This is the fixed housing of a spring-buffered vacuum cup. It guides a greased brass rod and is clamped in a robot's frame. Heights are from the shoulder 2 mm below the mounting thread.

- Frame: M14 x 1 thread from 2 to 20 mm, hole from 14.2 mm, clamp up to 3 kN.
- Rod, extended: 9.94 mm diameter up to 1 mm, then 6.92 mm up to 20 mm. It rises 6 mm.
- Upper stop: the rod's 12 mm hexagon, its top at -12.2 mm when extended.
- Lower stop: an 8.3 mm neck comes down on the housing at 20 mm with 26 N.
- Spring round the rod: 9 mm outside, from 1 to 17 mm, up to 12.6 N.
- M3 guide screw, radial at -3.1 mm: 5 mm head seated 7.5 mm from the axis; below it a 2.68 mm neck, 0.5 mm long.
- Side load: 5 N, 33.5 mm below zero.
- Room: 12.5 mm radius.
- 5,000 a year.

The housing is bearing, stop and clamped tube at once, so I turn it from free-cutting steel and nickel plate it. The rod gets two short guides: a 10 mm bore at the bottom and a 7 mm bore through a 3 mm lip at the top. The lip's underside, at 17 mm, is also the spring's seat.

Between them the bore widens to 11.2 mm for spring and grease. About 30 mm² of steel remains under the thread's root, and 3 kN gives 100 MPa there.

A 16 mm collar reaches down to -6.2 mm, where the hexagon arrives after 6 mm. Its straight knurl gives fingers a grip. The screw's seat is spot-faced 7.5 mm from the axis, which takes the knurl's tips off under the whole head, so it sits flat. A 4.2 mm countersink clears the screw's neck and leaves 1.9 mm of thread. A relief at the foot of the M14 thread gives the threading tool its run-out.

The part in CadQuery (millimetres):

```python
"""Sleeve. z = 0 is the top of the collar; the guide screw's hole faces -y."""

import cadquery as cq

mount_z = 33.5  # collar top above the contact face
lead_in = 0.3
blend_r = 0.4
mount_d = 14
mount_h = 20
relief_d, relief_h = 12.6, 2
mount_chamfer = (mount_d - relief_d) / 2
collar_d, collar_h, collar_chamfer = 16, 6.2, 0.4
knurl_teeth, knurl_depth = 50, 0.35  # straight knurl DIN 82 RAA 1, with 90 degree grooves
sleeve_bore = 10  # lower guide
chamber_d, chamber_ramp = 11.2, 1.7  # relief between the guides, which holds the spring and the grease
lip_bore, lip_h = 7, 3  # upper guide and spring seat
screw_seat_d, screw_seat_r = 5.2, 7.5
spring_fitted = 16
screw_d = 3
screw_sink_d = 4.2  # 90 degree countersink in the collar, which takes the unthreaded neck so that the head seats
sleeve_top_z = mount_z + mount_h
spring_top_z = sleeve_top_z - lip_h
spring_z = spring_top_z - spring_fitted
chamber_low = spring_z - mount_z  # above the collar; the lower guide ends where the extended barrel does

sleeve = (
    cq.Workplane("XZ")
    # collar
    .moveTo(sleeve_bore / 2 + lead_in, -collar_h)
    .lineTo(collar_d / 2 - collar_chamfer, -collar_h)
    .lineTo(collar_d / 2, -collar_h + collar_chamfer)
    .lineTo(collar_d / 2, -collar_chamfer)
    .lineTo(collar_d / 2 - collar_chamfer, 0)
    # relief and mount
    .lineTo(relief_d / 2 + blend_r, 0)
    .tangentArcPoint((-blend_r, blend_r))
    .lineTo(relief_d / 2, relief_h)
    .lineTo(mount_d / 2, relief_h + mount_chamfer)
    .lineTo(mount_d / 2, mount_h - mount_chamfer)
    .lineTo(mount_d / 2 - mount_chamfer, mount_h)
    # upper guide, chamber and lower guide
    .lineTo(lip_bore / 2, mount_h)
    .lineTo(lip_bore / 2, mount_h - lip_h + lead_in)
    .lineTo(lip_bore / 2 + lead_in, mount_h - lip_h)
    .lineTo(chamber_d / 2, mount_h - lip_h)
    .lineTo(chamber_d / 2, chamber_low + chamber_ramp)
    .lineTo(sleeve_bore / 2, chamber_low)
    .lineTo(sleeve_bore / 2, -collar_h + lead_in)
    .close()
    .revolve(360, (0, 0), (0, 1))
)

knurl = (
    cq.Workplane("XY")
    .polarArray(collar_d / 2, 180 / knurl_teeth, 360, knurl_teeth)
    .polygon(4, 2 * knurl_depth)
    .extrude(-collar_h)
)
sleeve = sleeve.cut(knurl)

# guide screw's hole, with the seat of its head
sleeve = (
    sleeve.copyWorkplane(cq.Workplane("XZ", origin=(0, -screw_seat_r, -collar_h / 2)))
    .pushPoints([(0, 0)])
    .circle(screw_seat_d / 2)
    .cutBlind(collar_d / 2)
    .pushPoints([(0, 0)])
    .cskHole(screw_d, screw_sink_d, 90, depth=screw_seat_r)
)

result = sleeve
```
